In a small air pump, a silicone diaphragm is moved by a rod. This piece holds the diaphragm's middle down on the rod's head.

Take the rod's spigot top as datum. The spigot is 6.5 mm across and stands 1.2 mm above a head of 9.4 mm. It has a 1.6 mm pilot hole, 7.2 mm deep. Round it lies the diaphragm's inner bead, 7.0 mm inside, 9.2 mm outside and 1.5 mm high, which should be squeezed 20%. From the bead a 0.5 mm skin runs outward and flexes at every stroke.

The rod moves 1.15 mm up and down from mid stroke, where the datum lies 3.2 mm below the chamber's flat ceiling. It also rocks, by 4° at mid stroke. Keep the space left at the top small, since it costs pumping volume, but never touch. Air presses with up to 0.2 bar at 1850 rpm. Make 20,000 a year.

The plate seats hard on the spigot, so the spigot's 1.2 mm sets the bead's squeeze and the screw's torque doesn't. That needs only a flat disc, 9.4 mm across like the rod's head, which covers the whole bead.

Its thickness follows from the ceiling. At the top of the stroke 3.2 - 1.15 = 2.05 mm is left, and a plate of 1.6 mm keeps 0.45 mm of air, or 0.4 mm at its rim as it rocks. No raised screw head fits in that, so the hole is countersunk from 4 mm down to 2.2 mm, and a flat-headed 2 mm screw lies flush. An 8 mm screw then reaches 6.4 mm into the rod.

The lower rim is rounded by 0.2 mm, because the silicone bends there at every turn and a sharp edge would cut it. Moulded acetal is light on a rod that goes up and down 30 times a second and stiff enough at this size.

The part in CadQuery (millimetres):

```python
"""Clamp plate."""

import cadquery as cq

DISC_R = 4.7
DISC_T = 1.6

result = (
    cq.Workplane("XY")
    .circle(DISC_R)
    .extrude(DISC_T)
    .faces("<Z")
    .edges()
    .fillet(0.2)
    .faces(">Z")
    .workplane(origin=(0, 0, DISC_T))
    .cskHole(2 * 1.1, 2 * 2, 90)
)
```
